- Houses the two-stage drive of a floor robot's brush roller and closes one end of the roller's hood.
- Datum: roller axis, 19 mm above the floor, and motor's mounting face; x rearward, y up, z outward.
- Motor: 27.7 × 38 mm can, inboard, axis (17.7, 32); 8 mm pilot, two M2.5 threads at ±8 mm, square to the line of axes.
- Gears: tip radius 13.3 on the roller axis; 14.4 at (9.5, 17.1), on a 2 mm pin. Cover at z 12.5.
- Roller bearing: 15 × 24 × 5, z −4.5 to 0.5.
- Hood end at z 0: arch of 22.3 mm outer radius; 2.2 mm screw holes at (−11, 22.5) and (24, −9.5).
- The neighbouring floor guard runs 3 mm above the floor from x −26.8 to 43, and rises forward at 37° from x −17; continue its line.
- 0.2 N m peak at 1,200 rpm. Dust, hair, sills.
- 300,000 a year.

Three axes must stay in line while the unit knocks over sills, so one ABS moulding carries the motor, the gear pin and the roller's bearing.

The 2 mm base plate takes the hood's arched outline and shuts its end. The bearing presses into a collar on the inboard side, against a shoulder 1.5 mm thick; the opening behind it lets the gear's hub through. At peak torque the last mesh pushes with 0.2 / 0.0126 = 16 N.

The gear walls follow the three axes, 2 mm thick at the plate and about 1.6 at the rim, which gives the draft that a 10.5 mm deep cavity needs. They clear the roller's gear by 0.6 mm, because the case has only 19 mm between axis and floor.

A skid under the gears carries on the guard's line and its 37° front. Without it, a sill would meet the upright front edge of the base plate. Three bosses outside the cavity take the cover's screws.

The part in build123d (millimetres):

```python
"""Roller gear case. x is the robot's y and runs rearward, y is its z and runs up from the floor, and z runs outward from the motor's face. The roller's axis, the brief's datum, is at (-32, 19)."""

import math
from build123d import *

WALL = 2
DRAFT = 0.5
GRIP = 2.5
TIGHT, PIN_TIGHT = 0.09, 0.02  # interference of a moulded press fit, and of a thin pin that shoulders hold
BIG, SMALL = 2.9, 2.2  # thread-forming screws
PILOT = {BIG: 2.3, SMALL: 1.75}
CLEAR = {BIG: 3.3, SMALL: 2.6}
BOSS = {BIG: 6.4, SMALL: 5.2}
ROOF = 69
PINION = 12
CASE_DEPTH = 12.5
CASE_NOSE = 13.2
PIN_D = 2
PIN_FLOOR = 0.5
MOTOR_HOLES = 8
MOTOR_PILOT = 8.06
ROLLER_Y = -32
ROLLER_Z = 19
HOOD_R = 20.3
ROLLER_TO = 75
ROLLER_BEARING_X = ROLLER_TO + 1.5  # leaves room to tilt the roller out
ROLLER_STAGES = ((0.5, PINION, 56), (0.7, 20, 36))
ROLLER_CENTRES = [module * (a + b) / 2 for module, a, b in ROLLER_STAGES]
TRAIN_ANGLE = 61
GEARBOX_X = 81
FRAME_SCREWS = ((-43, 41.5), (-8, 9.5))  # y and z
GEARBOX_SCREWS = ((-49.5, 24), (-30.5, 54), (-12, 19))  # y and z
GUARD, GUARD_TOP, GUARD_FRONT, GUARD_REAR = 3, 5, -58.8, 11
GUARD_RAMP_FOOT, GUARD_RAMP, GUARD_RAMP_WALL = -49, 37, 2.4  # its front rises into the belly, so that a sill lifts the frame


def polar(reach, angle, about=(0, 0)):
    return (about[0] + reach * math.cos(math.radians(angle)), about[1] + reach * math.sin(math.radians(angle)))


def outline(*corners):
    """A polygon; a third number rounds that corner."""
    points, ends, edges = [Vector(*c[:2]) for c in corners], [], []
    for k, corner in enumerate(corners):
        here, radius = points[k], sum(corner[2:])
        back, ahead = (points[k - 1] - here).normalized(), (points[(k + 1) % len(points)] - here).normalized()
        half = math.radians(back.get_angle(ahead)) / 2
        run = radius / math.tan(half)
        ends.append((here + back * run, here + ahead * run))
        if radius:
            edges.append(Edge.make_three_point_arc(ends[-1][0], here + (back + ahead).normalized() * (radius / math.sin(half) - radius), ends[-1][1]))
    edges += [Edge.make_line(a[1], b[0]) for a, b in zip(ends, ends[1:] + ends[:1]) if (a[1] - b[0]).length > 1e-6]
    face = Face(Wire.combine(edges)[0])
    return face if face.normal_at().Z > 0 else -face


def rect(x0, x1, y0, y1, radius=0):
    return outline((x0, y0, radius), (x1, y0, radius), (x1, y1, radius), (x0, y1, radius))


def disc(radius, at=(0, 0)):
    return Face(Wire.make_circle(radius, Plane((*at, 0))))


def discs(diameter, points):
    return [disc(diameter / 2, at) for at in points]


def hull(*circles):
    """The outline that a belt would take round these circles (centre, radius), counterclockwise."""
    ways = [math.degrees(math.atan2(b[1] - a[1], b[0] - a[0]) - math.acos((r - s) / math.dist(a, b))) for (a, r), (b, s) in zip(circles, circles[1:] + circles[:1])]
    edges = []
    for k, (centre, radius) in enumerate(circles):
        start, (next_centre, next_radius) = ways[k - 1], circles[(k + 1) % len(circles)]
        edges.append(Edge.make_three_point_arc(*(polar(radius, start + (ways[k] - start) % 360 * t, centre) for t in (0, 0.5, 1))))
        edges.append(Edge.make_line(polar(radius, ways[k], centre), polar(next_radius, ways[k], next_centre)))
    return Face(Wire(edges))


def prisms(sketch, z0, z1, draft=0.0, plane=Plane.XY):
    """The sketch, true to size at z0, drawn to z1 and narrowing on the way by its draft."""
    solids = []
    for face in [f for part in (sketch if isinstance(sketch, list) else [sketch]) for f in part.faces()]:
        solid = Solid.extrude(face.translate((0, 0, z0)), (0, 0, z1 - z0))
        if draft:
            walls = [f for f in solid.faces() if abs(f.normal_at().Z) < 0.5]
            solid = solid.draft(walls, Plane((0, 0, z0), z_dir=(0, 0, z1 - z0)), draft)
        solids.append(solid.moved(Location(plane)))
    return solids


def pad(sketch, root, tip, draft=DRAFT, plane=Plane.XY):
    """Adds the sketch from its root to its tip."""
    add(prisms(sketch, root, tip, draft, plane))


def pocket(sketch, floor, mouth, draft=DRAFT, plane=Plane.XY):
    """Cuts the sketch, true to size at its floor and widening toward its mouth."""
    add(prisms(sketch, floor, mouth, -draft, plane), mode=Mode.SUBTRACT)


def block(sketch, z0, z1, plane=Plane.XY):
    pad(sketch, z0, z1, 0, plane)


def pierce(sketch, z0, z1, plane=Plane.XY):
    pocket(sketch, z0, z1, 0, plane)


def pilots(screw, points, floor, mouth, plane=Plane.XY):
    """Cored holes for thread-forming screws."""
    add(prisms(discs(PILOT[screw], points), mouth, floor, DRAFT, plane), mode=Mode.SUBTRACT)


def seat(sketch, floor, mouth, plane=Plane.XY):
    """A seat that grips: straight at its floor, and opening toward its mouth."""
    grip = floor + math.copysign(GRIP, mouth - floor)
    pierce(sketch, floor, grip, plane)
    pocket(sketch, grip, mouth, 1.5, plane)


def tight(diameter, at=(0, 0), by=TIGHT):
    """The bore that grips a shaft or ring of this diameter."""
    return disc((diameter - by) / 2, at)


def under_ramp(y, z, angle, front=-200):
    """Side view of all that lies under a ramp, which passes through (y, z) and rises toward the nose as far as front."""
    slope = math.tan(math.radians(angle))
    return outline((front, -1), (y + (z + 1) / slope, -1), (front, z + (y - front) * slope))


ROLLER = (ROLLER_Y, ROLLER_Z)
ROLLER_STEP, ROLLER_MOTOR = polar(ROLLER_CENTRES[1], TRAIN_ANGLE, ROLLER), polar(sum(ROLLER_CENTRES), TRAIN_ANGLE, ROLLER)
ROLLER_MOTOR_SCREWS = [polar(MOTOR_HOLES, TRAIN_ANGLE + turn, ROLLER_MOTOR) for turn in (90, -90)]
HOOD = GUARD_TOP + 0.2


def hood_section(grow=0.0):
    half, top = HOOD_R + grow, ROLLER_Z + HOOD_R + grow
    return outline((ROLLER_Y - half - 0.3, HOOD), (ROLLER_Y + half + 0.3, HOOD), (ROLLER_Y + half - 0.2, top, half - 0.6), (ROLLER_Y - half + 0.2, top, half - 0.6))


def guard_ramp(lift=0.0):
    """Side view of all that lies under the ramp at the guard's front."""
    return under_ramp(GUARD_RAMP_FOOT, GUARD + lift, GUARD_RAMP, GUARD_FRONT - 0.2)


def guard_section(top=GUARD_TOP):
    """Side view of the guard, and of the skid under the roller's gears."""
    return ((rect(GUARD_FRONT, GUARD_REAR, GUARD, top) + guard_ramp(GUARD_RAMP_WALL)) & rect(GUARD_FRONT, GUARD_REAR, GUARD, ROOF)) - guard_ramp()


def gearbox_outline(grow=0.0):
    return hull((ROLLER, 15.9 + grow), (ROLLER_STEP, 17.2 + grow)) + hull((ROLLER_STEP, 17.2 + grow), (ROLLER_MOTOR, CASE_NOSE + grow))


skid, bosses = guard_section(), discs(BOSS[SMALL] + 0.4, GEARBOX_SCREWS)
mouth = ROLLER_BEARING_X - GEARBOX_X
with BuildPart() as case:
    block(gearbox_outline() + bosses + skid + hood_section(WALL) + rect(GUARD_FRONT + 4, -5, GUARD, HOOD + 1) + discs(6.4, FRAME_SCREWS) - guard_ramp(), 0, WALL)
    pad(gearbox_outline() + bosses + skid, WALL, CASE_DEPTH, 1)
    pad(disc(14, ROLLER), 0, mouth, 1)
    pocket(gearbox_outline(-WALL), WALL, CASE_DEPTH, 1)
    seat(tight(24, ROLLER), mouth + 5, mouth)  # for a bearing 6802
    pierce(tight(PIN_D, ROLLER_STEP, PIN_TIGHT), PIN_FLOOR, WALL)
    pierce([disc(10.6, ROLLER), disc(MOTOR_PILOT / 2, ROLLER_MOTOR), disc(PIN_D / 4, ROLLER_STEP), *discs(2.8, ROLLER_MOTOR_SCREWS), *discs(CLEAR[SMALL], FRAME_SCREWS)], 0, WALL)
    pilots(SMALL, GEARBOX_SCREWS, WALL + 2, CASE_DEPTH)

result = case.part
```
